In a tube heater's lid, a handwheel turns a captive nut, and this part carries a pressure plate up and down. The datum is the plate's underside, on the axis.

- The plate is 3 mm aluminium with a 10 mm hole, countersunk to 11.6 mm below. A pad is bonded underneath, so nothing may stand out there. The joint must not turn.
- The nut is brass, with an M10 x 1.5 left-hand thread 7.3 mm long. With the plate up, its lower face is 4.5 mm above the datum. Above the thread it opens to 13 mm.
- The travel is 6 mm. Both ends must stop against the nut, not the lid. A stop washer of 6 x 12 x 1 mm is available.
- Clamping load: 190 N. At the lower stop a hand may turn on with 1 N m.

Both stops have to act on the nut, which sets the lengths. A collar 20 mm across fills the 1.5 mm between plate and nut: it is the upper stop and spreads the load on the plate. The thread ends at 17.8 mm, where the washer sits. Its seat in the nut is at 11.8 mm with the plate up, so it lands after 6 mm.

The part is turned from stainless steel 304. A relief of 7.7 mm diameter, 2 mm long, lets the thread run out before the collar. The lower seat is knurled to 10.08 mm, pressed into the plate's hole, then riveted into the countersink. The knurl takes the torque, and the underside stays flush.

The tip is a 5.94 mm pin, riveted over the washer to a head of 7.5 x 0.5 mm. With a friction of 0.15, 1 N m drives the washer up with some 540 N. Over the head's sheared edge, π x 5.94 x 0.5 mm, that is 58 MPa.

CAD program (build123d, mm):

```python
"""Spindle. Its knurled seat is pressed into the plate and riveted flush; its tip is riveted over the stop washer."""

from build123d import *

STOP_WASHER = (6, 12, 1)
PAD = (80, 135, 6)
PAD_Z = 9
PLATE_T = 3
PLATE_Z = PAD_Z + PAD[2]
SPINDLE_D = 10
SPINDLE_L = 17.8
RELIEF = (7.7, 2)
SPINDLE_SEAT, SPINDLE_PRESS, SPINDLE_COLLAR, RIVET = 10, 0.08, 20, 0.8
NUT_Z = PLATE_Z + PLATE_T + 1.5
STOP_HEAD = (7.5, 0.5)


def turned(*profile):
    """A solid of revolution about z from points (r, z) or (r, z, corner radius)."""
    with BuildPart() as part:
        with BuildSketch(Plane.XZ) as section:
            Polygon(*[p[:2] for p in profile], align=None)
            for r, z, corner in (p for p in profile if len(p) > 2):
                fillet(section.vertices().sort_by_distance((r, z))[0], corner)
        revolve(axis=Axis.Z)
    return part.part


riveted = True

r, seat, collar, neck, top = SPINDLE_D / 2, (SPINDLE_SEAT + SPINDLE_PRESS) / 2, SPINDLE_COLLAR / 2, RELIEF[0] / 2, NUT_Z - PLATE_Z
pin, head, high, grip = STOP_WASHER[0] / 2 - 0.03, STOP_HEAD[0] / 2, STOP_HEAD[1], SPINDLE_L + STOP_WASHER[2]
tail = grip + high * (head / pin) ** 2
end = [(0, 0), (SPINDLE_SEAT / 2 + RIVET, 0), (seat, RIVET)] if riveted else [(0, -RIVET / 6), (seat, -RIVET / 6)]
tip = [(pin, grip), (head, grip), (head, grip + high), (0, grip + high)] if riveted else [(pin, tail), (0, tail)]

result = turned(*end, (seat, PLATE_T), (collar, PLATE_T), (collar, top), (neck, top), (neck, top + RELIEF[1]), (r, top + RELIEF[1]),
              (r, SPINDLE_L - 1), (r - 1, SPINDLE_L), (pin, SPINDLE_L), *tip)
```
